Design the end shield that joins an electric motor to its gearbox and holds the motor's front bearing. The whole motor hangs from it. Zero is the gearbox joint; positive is towards the motor.

- Gearbox: 130 mm face at -0.5, behind a 0.5 mm gasket, recess 96 mm wide and 6 deep, four M8 holes on a 112 mm circle, on the diagonals. The screws, 20 mm long, go in from the motor side.
- Motor frame: starts at 61.5, bore 106, outside 114; four M5 tie rods on a 126 mm circle, on the diagonals, end here in nuts.
- Bearing 47 x 14 from 11.5, held both ways. Radial load 1.1 kN, thrust 310 N.
- Shaft seal 35 x 7 on the gearbox side. A flinger 30 mm wide at 3.5 to 6.5 throws off leaked oil, which must run out below.
- Winding end, 89 mm across, reaches back to 55.5.
- Rotor air gap: 0.25 mm.
- 3,000 a year, hosed down.

The motor spigot and the bearing seat must share one axis, because the air gap is only 0.25 mm. The gearbox spigot must share it too, so that the pinion on the motor's shaft meshes truly. Grey iron is stiff, and sand casting forms the hollow shape cheaply at 3,000 a year. The motor spigot and bearing seat are turned in one chucking.

The shape is a spool. A 9 mm flange meets the gearbox with a 95.98 mm spigot, chamfered to enter easily. Behind it the body narrows to 72 mm, which leaves over 30 mm of open length for M8 screws that need 25 mm with their heads. Four 5 mm ribs stiffen this waist, clear of the screws. The body then widens to the frame's 114 mm, with four ears 11 mm thick for the tie rods.

The bearing sits between a shoulder and a circlip groove. The hollow is about 95 mm wide at the winding, 3 mm clear all round. A 4 mm hole runs down through the flange from the flinger's space and drains it.

CAD program (build123d, mm):

```python
"""Drive shield. Z runs from the gearbox joint towards the motor; +X is up."""

from math import cos, radians, sin
from build123d import *

MIN_Z = (Align.CENTER, Align.CENTER, Align.MIN)
MAX_Z = (Align.CENTER, Align.CENTER, Align.MAX)
SLIP = 0.04
FLANGE_PLAY = 0.02
LEAD_IN = (0.7, 1.2)
B6204 = (20, 47, 14)
CLIP47 = (47, 49.5, 1.75, 4.4)
GROOVE_PLAY, END_PLAY = 0.1, 0.1  # of a clip in its groove; behind a clip that has no shim
MOTOR_SEAL = (17, 35, 7)
FIBRE = 0.5
CLEARANCE = {3: 3.4, 4: 4.5, 5: 5.5, 6: 6.6, 8: 9}
FLANGE_Y, FLANGE_D, FLANGE_SPIGOT, FLANGE_CIRCLE = 142, 130, 96, 112
SHIELD_Y = FLANGE_Y + FIBRE
NOSE, NOSE_LEAD, DRAIN = 5.5, (1, 1.7), 4  # the spigot into the gear unit, and its chamfer; the flinger's drain
FRAME_Y = 204
FRAME_D = 114
FRAME_BORE = 106
ROD_RADIUS = 63
EAR_RADIUS = 70
EAR_WIDTH = 14
EAR_THICK = 11
SHIELD_FLANGE, SPIGOT_LENGTH, NECK_D, RIB_ANGLE = 9, 4, 72, 22.5
FRONT_BEARING_Y = 154


def polar(radius, angle):
    return radius * cos(angle), radius * sin(angle)


def outline(points, radius=0):
    """A closed outline with rounded corners."""
    with BuildSketch(mode=Mode.PRIVATE) as sketch:
        Polygon(*points, align=None)
        if radius:
            fillet(sketch.vertices(), radius)
    face = sketch.sketch.face()
    return face if face.normal_at().Z > 0 else -face


def turned(profile, radius=0):
    """The solid of a closed profile of (radius, z) about Z."""
    with BuildPart(mode=Mode.PRIVATE) as part:
        with BuildSketch(Plane.XZ) as sketch:
            Polygon(*profile, align=None)
            if radius:
                fillet(sketch.vertices().filter_by(lambda v: v.X > 0), radius)
        revolve(axis=Axis.Z)
    return part.part


def ring(inside, outside, length):
    return turned([(inside / 2, 0), (outside / 2, 0), (outside / 2, length), (inside / 2, length)])


def groove(clip, z, toward):
    """The groove of a circlip that begins at z; the clip bears on the wall that lies toward +1 or -1."""
    start = z - GROOVE_PLAY * (toward > 0)
    inside, outside = (clip[1], clip[0] + 2) if clip[1] < clip[0] else (clip[0] - 2, clip[1])
    return Pos(0, 0, start) * ring(inside, outside, clip[2] + GROOVE_PLAY)


def lead_in(d, chamfer=LEAD_IN):
    """What a chamfer takes from the mouth of a bore that lies below z = 0."""
    wide, long = chamfer
    return turned([(0, 0), (d / 2 + wide, 0), (d / 2 - wide, -2 * long), (0, -2 * long)])


def flange_screws():
    return [polar(FLANGE_CIRCLE / 2, radians(45 + 90 * k)) for k in range(4)]


def ears(start, end, radius, taper=0):
    """Four lugs on the diagonals, for the tie rods."""
    with BuildPart(mode=Mode.PRIVATE) as part:
        with BuildSketch(Plane.XY.offset(start)):
            with PolarLocations((radius + 50) / 2, 4, 45):
                RectangleRounded(radius - 50, EAR_WIDTH, 3)
        extrude(amount=end - start, taper=taper)
    return part.part


def rod_places():
    return [polar(ROD_RADIUS, radians(45 + 90 * k)) for k in range(4)]


SHIELD_LENGTH = FRAME_Y - SHIELD_Y
FRONT_SEAT = FRONT_BEARING_Y - SHIELD_Y
FRONT_CLIP = FRONT_SEAT + B6204[2] + END_PLAY
DRIVE_NECK = [(FLANGE_D / 2, SHIELD_FLANGE), (NECK_D / 2 + 4, SHIELD_FLANGE), (NECK_D / 2, SHIELD_FLANGE + 4), (NECK_D / 2, 34), (NECK_D / 2 + 5, 40),
              (49, 43), (51, 45), (51.5, 50), (FRAME_D / 2 - 2, 51), (FRAME_D / 2, 53)]
DRIVE_HOLLOW = [(28, FRONT_SEAT + 20), (29.5, 39), (37, 46), (44, 49), (47.5, 54), (48, SHIELD_LENGTH + SPIGOT_LENGTH)]


def drive_shield_casting(stock):
    """The drive shield with so much stock on its turned faces."""
    spigot, front = FRAME_BORE / 2 - SLIP / 2 + stock, (FLANGE_SPIGOT - FLANGE_PLAY) / 2 + stock
    bore = [(MOTOR_SEAL[1] / 2 - stock, -NOSE - stock), (MOTOR_SEAL[1] / 2 - stock, FRONT_SEAT + stock),
            (B6204[1] / 2 - stock, FRONT_SEAT + stock), (B6204[1] / 2 - stock, DRIVE_HOLLOW[0][1])]
    with BuildPart(mode=Mode.PRIVATE) as shield:
        add(turned([(front, -NOSE - stock), (front, -stock), (FLANGE_D / 2 - 0.2 - stock / 30, -stock), *DRIVE_NECK, (FRAME_D / 2, SHIELD_LENGTH + stock), (spigot, SHIELD_LENGTH + stock),
                    (spigot, SHIELD_LENGTH + SPIGOT_LENGTH + stock), (DRIVE_HOLLOW[-1][0], SHIELD_LENGTH + SPIGOT_LENGTH + stock), *DRIVE_HOLLOW[-2::-1], *bore[::-1]]))
        add(ears(SHIELD_LENGTH - EAR_THICK, SHIELD_LENGTH + stock, EAR_RADIUS))
        for k in range(4):
            with BuildSketch(Plane.XZ.rotated((0, 0, RIB_ANGLE + 90 * k))):
                add(outline([(NECK_D / 2 - 2, 5), (62, 5), (62, 12), (54, 53), (50, 53), (NECK_D / 2 - 2, 36)]))
            extrude(amount=2.5, both=True)
    return shield.part


def nose_chamfer():
    """The lead-in of the spigot that centres the motor, as (radius, z)."""
    r = (FLANGE_SPIGOT - FLANGE_PLAY) / 2
    return [(r - NOSE_LEAD[0], -NOSE), (r, NOSE_LEAD[1] - NOSE)]


with BuildPart() as shield:
    add(drive_shield_casting(0))
    add([groove(CLIP47, FRONT_CLIP, 1), turned([*nose_chamfer(), (FLANGE_D / 2, -NOSE)])], mode=Mode.SUBTRACT)
    add([Pos(0, 0, DRIVE_HOLLOW[0][1]) * lead_in(B6204[1]), Pos(0, 0, -NOSE) * Rot(180, 0, 0) * lead_in(MOTOR_SEAL[1])], mode=Mode.SUBTRACT)
    with Locations(Pos(0, 0, SHIELD_FLANGE / 2) * Rot(0, -90, 0)):  # oil that passes the seal is flung off and runs out below
        Cylinder(DRAIN / 2, FLANGE_D, align=MIN_Z, mode=Mode.SUBTRACT)
    with Locations(*flange_screws()):
        Cylinder(CLEARANCE[8] / 2, SHIELD_FLANGE, align=MIN_Z, mode=Mode.SUBTRACT)
    with Locations((0, 0, SHIELD_LENGTH)), Locations(*rod_places()):
        Cylinder(CLEARANCE[5] / 2, EAR_THICK, align=MAX_Z, mode=Mode.SUBTRACT)

result = shield.part
```
